The lid over a delivery robot's computers carries its buttons. Datum: plan centre, y rearward, heights above the floor, mm.

It lies over a cap with its top at 1,012 and edges at x ±285, y 331. In front it continues a sensor head that ends at y −215.5, about ±251 wide and 1,035 high. Five M4 pillars end at 1,032: (±185, −100), (±185, 215) and (0, 256).

A steel neck, 110 wide and 5 thick, rises at y −163 and leans back to y −82 at its top, with a screen cable behind it; the cover is lowered over both. Round it stands a loose pedestal, 398 x 136 inside, centred on y −113, which this cover must locate front to back; the screen's fixing centres it sideways. Spills must stay out of the neck's opening.

Five panel units for 22.5 holes sit at y 232, x −120, −62, 0, 62 and 120; the middle one is an emergency stop. A 57 mm loudspeaker at (0, 120), waterproof at the front and glued under the lid, and two antennas at (±130, 120) work through the lid. 300 a year.

The antennas rule out metal, and 300 a year does not justify a mould for a shallow lid. It is vacuum-formed from 3 mm black ABS, then routed and drilled.

The sides lean 2.6 degrees, enough to come off the form, and the top edge has an 18 mm radius. The front is cut open at the sensor head, leaving a 1 mm seam. The foot hangs 0.5 mm above the cap.

Round the neck I raise a plinth 8 mm high, 330 x 134 mm at its foot. It fits inside the pedestal with 1 mm at front and back, so it locates it that way, and it makes a dam against spilt liquid. Its sides slope 20 degrees. The opening in it is 124 x 102 mm, so that the cover passes over the leaning neck and the cable's plug.

The screw at y 256 is only 24 mm from the stop button, so its pillar takes a blow there. The background of an emergency stop should be yellow (ISO 13850), and the bare lid would be black there. So I stick a yellow polyester label 60 mm across round that hole, pierced for the screw, before the button goes in. It shows 10 mm all round the button's 40 mm head. Nineteen 4.5 mm holes let the loudspeaker through.

CAD program (CadQuery, mm):

```python
"""Top cover."""

import math
import cadquery as cq

CLEAR = {3: 3.4, 4: 4.5, 5: 5.5, 6: 6.6, 8: 9}  # ISO 273 medium
HALF_WIDTH = 304
HALF_LENGTH = 350
END_R, SIDE_R = 550, 4000
END_CENTRE = END_R - HALF_LENGTH
WALL = 3
SEAM = 1
CAP_TOP = 1012
BAND_TOP = 1035
BLOCK_ROWS = [(-4, 926, 0), (1, BAND_TOP, 18), (22, BAND_TOP, 0)]  # inset, height, radius
COVER_PLAN = (46, 52, 40)
HEAD_BACK = -215
PEDESTAL_ROWS = [(BAND_TOP, 404, -184, -42), (1250, 360, -166, -72)]  # height, width, front, back
PLINTH_W, PLINTH_H, PLINTH_DRAFT = 330, 8, 20  # locates the pedestal and keeps spills out of the neck's window
PILLAR_SPOTS = [(side * 185, y) for side in (-1, 1) for y in (-100, 215)]
BUTTON_PILLAR_AT = (0, 256)  # takes a blow on the stop button
NECK_W = 110
NECK_Y = -163
BUTTON_HOLE = 22.5
BUTTON_Y = 232
BUTTON_X = {"Debug port": -120, "Power button": -62, "Stop button": 0, "Brake button": 62, "Release lock": 120}
SPEAKER_Y = 120


def plan_arcs(side, end, corner):
    """The plan, drawn in by side and end, as (centre, radius, from, to degrees), anticlockwise from the front."""
    front, flank = (0, END_CENTRE), (HALF_WIDTH - SIDE_R, 0)
    a, b = END_R - end - corner, SIDE_R - side - corner
    dx, dy = flank[0] - front[0], flank[1] - front[1]
    span = math.hypot(dx, dy)
    turn = math.atan2(dy, dx) + math.acos((a * a + span ** 2 - b * b) / (2 * a * span))
    x, y = front[0] + a * math.cos(turn), front[1] + a * math.sin(turn)
    p, q = math.degrees(math.asin(x / a)), math.degrees(math.asin(-y / b))
    half = [
        (front, END_R - end, -90 - p, p - 90),
        ((x, y), corner, p - 90, -q),
        (flank, SIDE_R - side, -q, q),
        ((x, -y), corner, q, 90 - p),
    ]
    return half + [((-cx, -cy), r, start + 180, stop + 180) for (cx, cy), r, start, stop in half]


def top_plate(inset):
    """The flat middle of the top, drawn in from the plan by inset."""
    def spot(centre, r, angle):
        angle = math.radians(angle)
        return centre[0] + r * math.cos(angle), centre[1] + r * math.sin(angle)

    rows = plan_arcs(*COVER_PLAN)
    centre, r, start, _ = rows[0]
    plate = cq.Workplane("XY", origin=(0, 0, BAND_TOP - WALL)).moveTo(*spot(centre, r - inset, start))
    for centre, r, start, stop in rows:
        plate = plate.threePointArc(spot(centre, r - inset, (start + stop) / 2), spot(centre, r - inset, stop))
    return plate.close().extrude(WALL)


def rim(centre, r, start, stop):
    """The wall and its rounded top edge along one arc of the plan."""
    (foot, bottom, _), (edge, top, radius), (flat, *_) = BLOCK_ROWS
    lean = math.atan2(edge - foot, top - bottom)
    round_x = r - edge - radius * (1 - math.sin(lean)) / math.cos(lean)

    def bend(size, angle):
        return round_x + size * math.cos(angle), top - radius + size * math.sin(angle)

    middle = (lean + math.pi / 2) / 2
    out = cq.Vector(math.cos(math.radians(start)), math.sin(math.radians(start)), 0)
    section = cq.Plane(origin=(*centre, 0), xDir=out, normal=out.cross(cq.Vector(0, 0, 1)))
    return (
        cq.Workplane(section)
        .moveTo(r - foot, bottom)
        .lineTo(*bend(radius, lean))
        .threePointArc(bend(radius, middle), (round_x, top))
        .lineTo(r - flat, top)
        .lineTo(r - flat, top - WALL)
        .lineTo(round_x, top - WALL)
        .threePointArc(bend(radius - WALL, middle), bend(radius - WALL, lean))
        .lineTo(r - foot - WALL / math.cos(lean), bottom)
        .close()
        .revolve(stop - start, (0, 0), (0, 1))
    )


def plinth(wall=0):
    """The plinth; with wall, the room inside it."""
    (*_, front, back), inset = PEDESTAL_ROWS[0], wall * math.tan(math.radians(45 - PLINTH_DRAFT / 2))
    outline = (
        cq.Sketch()
        .rect(PLINTH_W - 2 * inset, back - front - 2 * (WALL + SEAM + inset))
        .vertices()
        .fillet(14 - inset)
    )
    return (
        cq.Workplane("XY", origin=(0, (front + back) / 2, BAND_TOP - wall))
        .placeSketch(outline)
        .extrude(PLINTH_H, taper=PLINTH_DRAFT)
        .faces(">Z")
        .edges()
        .fillet(1.5 * WALL - wall)
    )


COVER_SCREWS = PILLAR_SPOTS + [BUTTON_PILLAR_AT]


def speaker_holes():
    return [
        (r * math.cos(k * math.tau / n), SPEAKER_Y + r * math.sin(k * math.tau / n))
        for r, n in ((0, 1), (10, 6), (20, 12))
        for k in range(n)
    ]


cover = top_plate(BLOCK_ROWS[-1][0])
for row in plan_arcs(*COVER_PLAN):
    cover = cover.union(rim(*row))

zone = cq.Workplane("XY", origin=(0, HEAD_BACK + SEAM / 2, CAP_TOP + SEAM / 2)).box(
    800, 600 - HEAD_BACK, 100, centered=(True, False, False)
)
neck_window = (
    cq.Workplane("XY", origin=(0, NECK_Y + 43, BAND_TOP))
    .box(NECK_W + 14, 102, 20)
    .edges("|Z")
    .fillet(6)
)
cover = cover.intersect(zone).union(plinth()).cut(plinth(WALL)).cut(neck_window)

top = cq.Workplane("XY", origin=(0, 0, BAND_TOP))
cover = (
    cover.copyWorkplane(top)
    .pushPoints(COVER_SCREWS + speaker_holes())
    .hole(CLEAR[4], 2 * WALL)
    .copyWorkplane(top)
    .pushPoints([(x, BUTTON_Y) for x in BUTTON_X.values()])
    .hole(BUTTON_HOLE, 2 * WALL)  # a yellow label, 60 across, goes round the stop button's
)

result = cover
```
